A cable bundle 9 mm thick that twists by half a turn each way in a robot's roll joint must be tied fast where it enters the forearm, 16 mm past the near face of a wall, with its middle 17 mm above the roll axis. The wall is 11 mm thick, lies at the bottom of a round recess 100 mm across, has a 64 mm hole on the axis and two M4 threads 41 mm above it, 6 mm to either side; a neighbouring spigot leaves only 7.5 mm of depth over the wall. The load is a light tug from the cables, in a closed, dry room, for 300 robots a year.

The tie point lies behind the wall and the threads in front of it, so the bracket is an angle: a foot on the wall and a tongue through the hole.

The tongue is 24 mm wide and lies 21.5 mm above the axis. Its upper corners come to a radius of 26.3, inside the hole's 32. It reaches 32 mm past the wall's near face, so the tie sits at half its length and can't easily slip off.

The bundle sets that height: 9 mm thick and tied tight against the tongue's underside, it has its middle 21.5 - 4.5 = 17 mm above the axis, as asked. A tongue at 25 mm would do with a foot of 22 mm, but would hold the bundle at 20.5 mm, 3.5 mm too high.

The foot is 25.5 mm long, with its holes 41 mm above the axis, and its corners stay 1.5 mm inside the recess. Sheet of 1.9 mm with a 4 mm screw head stands 5.9 mm high, under the 7.5 allowed.

A tug from cables needs no more than thin DC01, which folds well to an inner radius of one thickness. Laser cutting and one fold need no tool of their own; zinc keeps off rust.

CAD program (CadQuery, mm):

```python
"""Tie bracket, drawn upside down: -y is up once fitted, y = 0 lies 21.5 above the roll axis, and the wall's near face is z = 1.9."""

import cadquery as cq

CLEARANCE = {3: 3.4, 4: 4.5, 5: 5.5, 6: 6.6, 8: 9, 10: 11, 12: 13.5, 16: 18}


def grid(xs, ys):
    return tuple((x, y) for x in xs for y in ys)


THIN_SHEET = 1.9
TIE_BRACKET = (24, 25.5, 34, THIN_SHEET, THIN_SHEET)
TIE_BRACKET_BOLTS = (4, THIN_SHEET, grid((-6, 6), (-19.5,)))  # size, grip, points


def cleared(body, m, grip, points):
    """Clearance holes through the grip."""
    return body.cut(cq.Workplane("XY").pushPoints(points).circle(CLEARANCE[m] / 2).extrude(grip))


def angle_bracket(width, foot, arm, thick, radius):
    """A foot on z = 0 that runs down from y = 0, and an arm along z whose top face is y = 0."""
    return (
        cq.Workplane("YZ")
        .polyline([(-foot, 0), (0, 0), (0, arm), (-thick, arm), (-thick, thick), (-foot, thick)])
        .close()
        .extrude(width / 2, both=True)
        .edges(cq.selectors.NearestToPointSelector((0, 0, 0)))
        .fillet(radius + thick)
        .edges(cq.selectors.NearestToPointSelector((0, -thick, thick)))
        .fillet(radius)
    )


bracket = angle_bracket(*TIE_BRACKET)
result = cleared(bracket, *TIE_BRACKET_BOLTS)
```
